The root of a drone's propeller blade is too thick to mould soundly in one shot. This core is made first, and the blade is then moulded over it.

- Blade: glass-filled nylon. Its root is a disc 32 mm across and 12 mm thick. Measured from the hinge, the blade is 9.4 mm thick at 29 mm and 6.8 mm at 48 mm.
- Hinge: a knurled brass bush, 11 mm outside and 12 mm high, stands in the middle of the root and must end up fixed in the core.
- The core must stay centred in the blade's mould, at mid-thickness, while plastic flows round it, and must not turn about the bush.
- At full speed the blade pulls 3.7 kN on the bush.
- 12,000 a year.

The core has to vanish into the blade, so it is the same glass-filled nylon, put into the second mould while hot so that the two shots bond. It is moulded round the bush, whose knurl it grips.

Thickness settles the design. At 4.2 mm the core cools without voids, and it leaves (12 − 4.2) / 2 = 3.9 mm for the second shot on each side. All three layers are then about equal.

Round the bush it is a 24 mm disc, which leaves 4 mm of blade plastic at the rim. A tongue runs 52 mm out along the blade, to fill the thick part of the neck. From 18 mm outward it thins to 1.2 mm, and it narrows to 8 mm at the tip, as the blade itself gets thinner.

Bush and pips locate it. A 3 mm pip on each face, 10 mm from the hinge, reaches the full 12 mm, so the mould holds the core level. With plain pips, nothing but friction would stop it from swinging about the hinge: the knurl ties it to the bush, but the bush is round and the pips end flush against flat mould faces. So the end of each pip has a conical dimple, 1.5 mm wide and 0.75 mm deep, which leaves a rim of 0.6 mm round it. The blade's designer is asked for a steel point of the same size in each half of the blade's mould, 10 mm from the hinge; the dimples stay open in the finished root.

The part in build123d (millimetres):

```python
"""Blade heart. Moulded round the bush, in the blade's own nylon. It goes hot into the blade's mould, which holds it by bush and pips."""

from build123d import *

BLADE_ROOT_T = 12
BLADE_BUSH_D = 11
HEART_D, HEART_T, HEART_L = 24, 4.2, 52  # the first shot of the blade's root
DIMPLE_D = 1.5  # points of the blade's mould stand in the pips' ends, and keep the heart from turning
ADD = Mode.ADD
CUT = Mode.SUBTRACT


def both_sides(half):
    return [*half, *((-p[0], *p[1:]) for p in reversed(half))]


def outline(points, inset=0):
    """A polygon of (x, y) or (x, y, corner radius)."""
    with BuildSketch() as s:
        turn = sum(a[0] * b[1] - a[1] * b[0] for a, b in zip(points, [*points[1:], points[0]]))
        Polygon(*[p[:2] for p in points][::1 if turn > 0 else -1], align=None)
        for x, y, r in (p for p in points if len(p) == 3):
            fillet(s.vertices().sort_by_distance((x, y, 0))[0], r)
    return Face(s.face().outer_wire().offset_2d(-inset)) if inset else s.face()


def disc(d, at=(0, 0)):
    return Face(Wire.make_circle(d / 2, Plane((*at, 0))))


def pad(sketch, start, end, draft=0, mode=ADD, on=Plane.XY):
    """Extrudes a sketch (or several) from one height over the plane to another; draft narrows it on the way."""
    solids = []
    for face in sketch if isinstance(sketch, list) else [sketch]:
        solid = Solid.extrude(Pos(0, 0, start) * face, (0, 0, end - start))
        if draft:
            sides = [f for f in solid.faces() if abs(f.normal_at().Z) < 0.5]
            solid = solid.draft(sides, Plane((0, 0, start), z_dir=(0, 0, end - start)), draft)
        solids.append(solid.moved(on.location))
    add(solids, mode=mode)


def pad_both(sketch, width, draft=1, mode=ADD):
    """Extrudes to both sides of the middle plane z = 0."""
    for side in (1, -1):
        pad(sketch, 0, side * width / 2, draft, mode)


def holes(spots, d, start, end, on=Plane.XY, draft=0):
    pad([disc(d, at) for at in spots], start, end, draft, CUT, on)


half = HEART_T / 2
with BuildPart() as p:
    pad([disc(HEART_D), Rot(0, 0, -90) * outline(both_sides([(9, 0), (8.5, 30, 20), (4, HEART_L, 3)]))], half, -half, 1)
    pad(outline([(18, -half), (HEART_L, half - 1.2), (HEART_L, -half)]), -HEART_D, HEART_D, mode=CUT, on=Plane.XZ)
    pad_both(disc(3, (10, 0)), BLADE_ROOT_T)
    for side in (1, -1):
        add(Solid.make_cone(DIMPLE_D / 2, 0, DIMPLE_D / 2, Plane((10, 0, side * BLADE_ROOT_T / 2), z_dir=(0, 0, -side))), mode=CUT)
    holes([(0, 0)], BLADE_BUSH_D, -half, half)

result = p.part
```
